- Intermediate shaft of a hand-driven microscope focus: a wheel turns it, and it lifts the stage by a rack.
- Datum: y along the shaft, from the middle of the rack.
- Rack: module 0.8, 20°, 10 wide, pitch line 8 mm from the shaft's axis. Its teeth are brass.
- Wheel: bore 10, lies from y 12 to 25, with a 3 mm cross hole at y 21.5 for a spring pin.
- Two 626 ball bearings, 6 x 19 x 6, with inner faces at y ±26. They are pushed toward each other until they have no play; their inner rings are about 10 mm across.
- Worst load: a user forces the knob against its stop with 2 N m. Through 24:95 teeth that is 7.9 N m on this shaft.
- Slow, intermittent turning, lightly greased, below the wafer.
- Annual need: 600.

With a module of 0.8 and a pitch radius of 8 mm, the pinion has 20 teeth. It is cut directly on the shaft, so there is no joint to slip under 7.9 N m. It is 11 mm wide, so the 10 mm rack always bears on its full width.

A forced knob puts 7.9 / 0.008 = 990 N on the teeth. At the root that is about 990 / (10 x 0.8 x 0.32) = 390 MPa if one tooth carries it all. This rules out brass for the shaft. C45 is too weak as well: in the 20 mm bar that the 17.6 mm pinion needs, it yields at about 305 MPa normalised, and at 430 MPa quenched and tempered, which leaves only a tenth in hand. The shaft is therefore made of 42CrMo4, bought as quenched and tempered bar. In this size it yields at 750 MPa, which leaves nearly half in hand, and it can still be turned and hobbed.

The rack's brass teeth take the same force. They are thicker at the root, so they see about 990 / (10 x 0.8 x 0.48) = 260 MPa. Half-hard brass yields at about 310 MPa, so shaft and rack remain to be tested together.

The shaft is turned from both ends and hobbed. The two 6 mm bearing seats are then ground in one holding, so that they are in line. Shoulders of 9 mm touch only the inner rings.

The wheel's seat is 9.98 mm, with a 12 mm shoulder at y 12 to set its place. A 3 mm cross hole takes the torque pin. The steel is blackened.

CAD program (CadQuery, mm):

```python
"""Countershaft, of quenched and tempered 42CrMo4. The rack's pinion is cut on it; its ends are k5 for the 626 bearings. Here z runs along the shaft: it is the brief's y, from the same origin"""

from math import acos, cos, degrees, pi, radians, sin, tan
import cadquery as cq


def polar(r, angle):
    return (r * cos(radians(angle)), r * sin(radians(angle)))


WHEEL_Y = 12
RACK_M = 0.8
RACK_PINION = 20
RACK_W = 10
COUNTER_HALF = 26
WHEEL_PIN_D = 3
WHEEL_PIN_Z = 9.5
BACKLASH = 0.08  # of the module, off each tooth


def toothed(plane, module, teeth):
    """Involute spur teeth of 20 degrees; one tooth points along +x."""
    pitch_r = module * teeth / 2
    base_r, root_r, tip_r = pitch_r * cos(radians(20)), pitch_r - module * 1.25, pitch_r + module
    mid_r = (base_r + tip_r) / 2
    roll = lambda r: tan(acos(base_r / r)) - acos(base_r / r)
    half = lambda r: degrees((pi / 2 - BACKLASH) / teeth + roll(pitch_r) - roll(max(r, base_r)))
    flank = lambda k, side, r: polar(r, k * 360 / teeth + side * half(r))

    sketch = plane.moveTo(*flank(0, -1, root_r))
    for k in range(teeth):
        if k > 0:
            sketch = sketch.lineTo(*flank(k, -1, root_r))
        sketch = (
            sketch.lineTo(*flank(k, -1, base_r))
            .threePointArc(flank(k, -1, mid_r), flank(k, -1, tip_r))
            .lineTo(*flank(k, 1, tip_r))
            .threePointArc(flank(k, 1, mid_r), flank(k, 1, base_r))
            .lineTo(*flank(k, 1, root_r))
        )
    return sketch.close()


COUNTER_PIN_HOLE = (5, 0, WHEEL_Y + WHEEL_PIN_Z)

end, seat = COUNTER_HALF + 6, 3.002
shaft = (
    cq.Workplane("XZ")
    .polyline([
        (0, -end), (2.7, -end), (seat, 0.6 - end), (seat, -COUNTER_HALF), (4.5, -COUNTER_HALF),
        (6, 1.5 - COUNTER_HALF), (6, WHEEL_Y), (4.99, WHEEL_Y), (4.99, COUNTER_HALF - 0.5),
        (4.5, COUNTER_HALF), (seat, COUNTER_HALF), (seat, end - 0.6), (2.7, end), (0, end),
    ])
    .close()
    .revolve(360, (0, 0, 0), (0, 1, 0))
)
pinion = toothed(cq.Workplane("XY", origin=(0, 0, -RACK_W / 2 - 0.5)), RACK_M, RACK_PINION).extrude(RACK_W + 1)
pin_hole = cq.Workplane("YZ", origin=COUNTER_PIN_HOLE).circle(WHEEL_PIN_D / 2).extrude(-10)

result = shaft.union(pinion).cut(pin_hole)
```
